Round belts link the rollers of a carton conveyor, and fingers must be kept out of them from below and from the middle of the lane. Distances are from the rail's inner face toward the lane, heights from the rollers' axes.

- The rail is a steel tube from −54 to +21 with corners of 6 mm radius, so its inner face is flat from −48 to +15. Openings for the axles cut it from −7.5 up.
- Fifteen rollers lie at 100 mm pitch, the first 25 mm from the rail's infeed end. They drop in from above.
- Each roller is Ø38 out to 43 mm from the rail, and Ø50 beyond.
- The belts are 5 mm thick, run at 17 and 30 mm from the rail, and reach 19.5 mm from the axes.
- A separate cover lies at +21 and folds down over the infeed end, where it needs 3 mm.
- An end stop stands 1525 mm from the infeed end.
- 360 a year.

The belts leave a narrow place for a wall: the outer one ends 32.5 mm from the rail, and the rollers grow to Ø50 at 43 mm. I put a 1.5 mm wall at 38.5 to 40 mm, which keeps 6 mm to the belt and 3 mm to the roller body.

An L of DC01, laser-cut and bent once, makes wall and floor together. The floor's edge is welded to the rail, 38 mm below the axes, so the belts clear it by 18.5 mm. The wall ends 0.5 mm under the cover.

The rollers drop in from above, so the wall has notches that are open at the top. They are 41 mm wide with round bottoms, which leaves 1.5 mm round the Ø38 heads.

At the first roller a full notch would leave a sliver 1.5 mm wide at the infeed end, so that notch runs out through the end. The trough is 1521 mm long.

CAD program (CadQuery, mm):

```python
"""Belt trough."""

import cadquery as cq

SHEET_T = 1.5
RAIL_END = 2380
RAIL_W = 50
RAIL_H = 75
RAIL_Y = 222
RAIL_Z = 448
ROLLERS = 15
ROLLER_PITCH = 100
ROLLER_R = 25
ROLLER_Z = 502
ROLLER_X = [RAIL_END - ROLLER_R - k * ROLLER_PITCH for k in range(ROLLERS)]
HEAD_R = 19
TROUGH_Y = 157
TROUGH_Z = 464
RAIL_INNER, RAIL_TOP = RAIL_Y - RAIL_W / 2, RAIL_Z + RAIL_H
STOP_X = 855

BEND = 2 * SHEET_T  # what a folded edge takes of a panel


def make_belt_trough():
    """Shuts the round belts off from below and from the side; the rollers' heads lie in its notches.
    Drawn at its place in the cell: the rail's inner face is at y = 197 with the lane toward -y, the rollers' axes are at z = 502, and the rail's infeed end is at x = 2380."""
    notch = 2 * HEAD_R + 3
    length = RAIL_END - STOP_X - 1 - BEND
    middle = STOP_X + 1 + length / 2
    inside = (TROUGH_Y + SHEET_T, TROUGH_Z)
    outside = (TROUGH_Y, TROUGH_Z - SHEET_T)

    piece = (
        cq.Workplane("YZ", origin=(STOP_X + 1, 0, 0))
        .polyline([
            (RAIL_INNER, TROUGH_Z),
            inside,
            (TROUGH_Y + SHEET_T, RAIL_TOP - 0.5),
            (TROUGH_Y, RAIL_TOP - 0.5),
            outside,
            (RAIL_INNER, TROUGH_Z - SHEET_T),
        ])
        .close()
        .extrude(length)
        .edges(cq.selectors.NearestToPointSelector((middle, *inside)))
        .fillet(SHEET_T)
        .edges(cq.selectors.NearestToPointSelector((middle, *outside)))
        .fillet(2 * SHEET_T)
    )

    side = cq.Workplane("XZ", origin=(0, TROUGH_Y, 0))
    notches = (
        side.pushPoints([(x, ROLLER_Z + RAIL_H / 2) for x in ROLLER_X])
        .slot2D(RAIL_H + notch, notch, 90)
        .extrude(-SHEET_T)
    )
    open_end = (
        side.moveTo(ROLLER_X[0] + notch / 2, ROLLER_Z - notch / 2 + RAIL_H / 2)
        .rect(notch, RAIL_H)
        .extrude(-SHEET_T)
    )
    return piece.cut(notches).cut(open_end)


result = make_belt_trough()
```
